Both sides of an equipment rack get a removable panel, 240 a year in all. Fans in the roof draw air up through the rack, and the panels must let it in. Only 24 V is inside, so the panel guards against knocks and needn't seal.

Datum: the middle of the rack's depth, and the ground.

- Opening: 494 mm wide between the posts, from height 76 to 1,205 mm between the rails.
- Pilot holes for 4.8 mm tapping screws in the rails, at ±210 mm and heights 58 and 1,223 mm.
- The panel lies on the outer faces of the rails. The roof's edge hangs down to height 1,254 mm.

With no load but knocks, a flat sheet of 1.52 mm DC01 is enough, laser-cut and powder-coated.

It reaches from height 48 to 1,233 mm, so it laps both rails by 28 mm and stays under the roof's edge. Four 5.5 mm holes meet the pilot holes, 10 mm from the upper and lower edges.

Air comes in low, through fifteen slots of 40 x 12 mm between heights 234 and 382, and passes the equipment on its way to the fans. More enters beside the posts: at 466 mm wide, the panel leaves a 14 mm gap on each side, 14 x 1,129 = 15,800 mm². Near the top there are three small windows and one of 54 x 40 mm.

The part in FreeCAD (millimetres):

```python
"""Rack side panel."""

import FreeCAD as App
import Part
from FreeCAD import Vector

X = Vector(1, 0, 0)
CLEARANCE = {2.5: 2.9, 3: 3.4, 4: 4.5, 4.8: 5.5, 5: 5.5, 6: 6.6, 8: 9, 10: 11, 12: 13.5, 16: 17.5}
TAPPING_D = 4.8

RACK_WIDTH = 600
RACK_DEPTH = 570
RACK_HEIGHT = 1283
RACK_TUBE, RACK_T = 38.1, 1.52
RACK_TOP = RACK_HEIGHT - RACK_T
RACK_SPAN = (RACK_WIDTH - 2 * RACK_TUBE, RACK_DEPTH - 2 * RACK_TUBE)
RACK_RAIL = 76.2
RACK_RAILS_AT = (RACK_RAIL / 2, RACK_TOP - RACK_RAIL / 2)
RACK_SCREWS = (-210, 210)


def oblong(y0, y1, z0, z1, r=0):
    """A plate as thick as the panel; r rounds its corners."""
    plate = Part.makeBox(RACK_T, y1 - y0, z1 - z0, Vector(RACK_WIDTH / 2, y0, z0))
    if r:
        corners = [e for e in plate.Edges if abs(e.Length - RACK_T) < 1e-6]
        plate = plate.makeFillet(r, corners)
    return plate


def centred(w, h, r=0, at=(0, 0)):
    return oblong(at[0] - w / 2, at[0] + w / 2, at[1] - h / 2, at[1] + h / 2, r)


def discs(d, points):
    return [Part.makeCylinder(d / 2, RACK_T, Vector(*p), X) for p in points]


def slots(length, width, points):
    x, r, a = RACK_WIDTH / 2, width / 2, (length - width) / 2
    solids = []
    for y, z in points:
        wire = Part.Wire([
            Part.LineSegment(Vector(x, y - a, z - r), Vector(x, y + a, z - r)).toShape(),
            Part.Arc(Vector(x, y + a, z - r), Vector(x, y + a + r, z), Vector(x, y + a, z + r)).toShape(),
            Part.LineSegment(Vector(x, y + a, z + r), Vector(x, y - a, z + r)).toShape(),
            Part.Arc(Vector(x, y - a, z + r), Vector(x, y - a - r, z), Vector(x, y - a, z - r)).toShape(),
        ])
        solids.append(Part.Face(wire).extrude(X * RACK_T))
    return solids


def windows(w, h, points):
    return [centred(w, h, at=p) for p in points]


PANEL_SCREW_RISE = 20
SIDE_PANEL_BOLTS = [(RACK_WIDTH / 2, y, z) for y in RACK_SCREWS for z in (RACK_RAILS_AT[0] + PANEL_SCREW_RISE, RACK_RAILS_AT[1] - PANEL_SCREW_RISE)]


def rack_side_panel():
    half = RACK_SPAN[1] / 2 - 14
    vents = slots(40, 12, [(y, 240 + 34 * k) for y in (-53, 0, 53) for k in range(5)]) + windows(14, 36, [(y, 1075) for y in (-20, 0, 20)]) + [centred(54, 40, 3, (0, 1125))]
    return oblong(-half, half, 48, RACK_TOP - 48, 3).cut(discs(CLEARANCE[TAPPING_D], SIDE_PANEL_BOLTS) + vents)


result = rack_side_panel()
Part.show(result)
```
